Two arms, 54 mm apart, carry the front idler of a rubber track and slide lengthwise to tension it; at 600 a year, all arms are the same. From the idler's M16 axle bolt, a cross web 25 mm thick is welded between the arms with its rear face 160 mm back, where the tension screw pushes at axle height. The slideway is 71.8 mm wide and reaches from 20.1 mm below the axle to 22.4 above; its floor begins 85 mm behind the axle, or 104 once the track has stretched. Driving hard in reverse pulls the pair back with 4 kN and down with 2 kN, and the track's inner face passes 63 mm from the axle.

The downward pull makes each arm a cantilever from the edge of the slideway's floor. With a stretched track that is 1 kN × 104 mm = 104 Nm. A plate 8 mm thick and 40 high has a section modulus of 2,130 mm³, so it sees 49 MPa, and the backward push adds 6. Laser-cut S355 takes that easily.

The 40 mm height nearly fills the slideway, and two 8 mm arms on a 54 mm gap make 70 mm, which leaves 0.9 mm each side.

The front end is a half circle of 20 mm radius about the 16.5 mm bolt hole, well inside the turning track. The rear end is square and flush with the web, so the screw's push enters both arms through the web's welds. The outline is symmetrical, so one piece serves left and right.

CAD program (FreeCAD, mm):

```python
"""Fork arm."""

import FreeCAD as App
import Part
from FreeCAD import Vector

PLATE = 8
CLEAR = {3: 3.4, 4: 4.5, 5: 5.5, 6: 6.6, 8: 9, 10: 11, 12: 13, 16: 16.5}
IDLER_Y = -35
AXLE_BOLT = 16
FORK_H = 40
FORK_END_Y = 125

X = Vector(1, 0, 0)
base = Vector(-PLATE / 2, 0, 0)

eye = Part.makeCylinder(FORK_H / 2, PLATE, base, X)
bar = Part.makeBox(PLATE, FORK_END_Y - IDLER_Y, FORK_H, Vector(-PLATE / 2, 0, -FORK_H / 2))
bore = Part.makeCylinder(CLEAR[AXLE_BOLT] / 2, PLATE, base, X)
arm = eye.fuse(bar).removeSplitter().cut(bore).removeSplitter()

result = arm
Part.show(result)
```
